What's wanted is the shaft for a small clamp lever in an aluminium fork. Heights are from the fork's underside. An 8 mm H7 bore comes up from below, crosses a slot between 3 and 10 mm, and ends at a shoulder at 13 mm. Above that is a 5.5 mm hole, and an M5 x 12 screw whose head bears at 14.5 mm.

The lever swings 5 degrees in the slot on two bronze bushes with 8.02 mm bores. A hard stop loads them with 1.25 kN. Tightening must not squeeze the slot, and the fitter has one driver, from above, with nothing to hold the shaft from below. Nothing may stand out of the underside. Two per product, 400 a year.

The shaft is a sleeve tapped M5 right through, so the screw draws it up against the shoulder at 13 mm. The clamping force stays in the upper cheek, and the slot keeps its height.

To stop it turning with the screw, the lowest 2.1 mm is a foot 8.04 mm across, 0.04 tight in the lower cheek. Above it the journal is ground to 7.96 mm, which slides through the upper bore and runs in the bushes. At 12.5 mm long, the sleeve ends 0.5 mm inside the underside.

Shear is small: 1,250 N over two ring sections of 30 mm² is 21 MPa. Wear matters more, so it is turned from 16MnCr5, case hardened and ground. A 0.5 mm chamfer at the top draws the lever's bore into line as the sleeve is pressed in.

CAD program (CadQuery, mm):

```python
"""Pivot sleeve, foot down. Heights are from its lower end, which sits 0.5 mm above the fork's underside."""

import cadquery as cq

lead, small_lead = 0.5, 0.3  # lead-in chamfers of bores and shaft ends
pivot_bore_d = 8
pivot_screw_d = 5
running = 0.04  # play of the ground journal in the fork's H7 bore
sleeve_d, sleeve_l = pivot_bore_d - running, 12.5
foot_press, foot_l = 0.04, 2.1  # the sleeve's foot is tight in the lower cheek, so it can't turn with its screw

r, foot_r = sleeve_d / 2, (pivot_bore_d + foot_press) / 2
sleeve = (
    cq.Workplane("XZ")
    .polyline([(0, 0), (foot_r, 0), (foot_r, foot_l), (r, foot_l + small_lead), (r, sleeve_l - lead), (r - lead, sleeve_l),
               (0, sleeve_l)])
    .close()
    .revolve(360, (0, 0), (0, 1))
    .faces(">Z").workplane()
    .cskHole(pivot_screw_d, pivot_screw_d + 2 * small_lead, 90)
)

result = sleeve
```
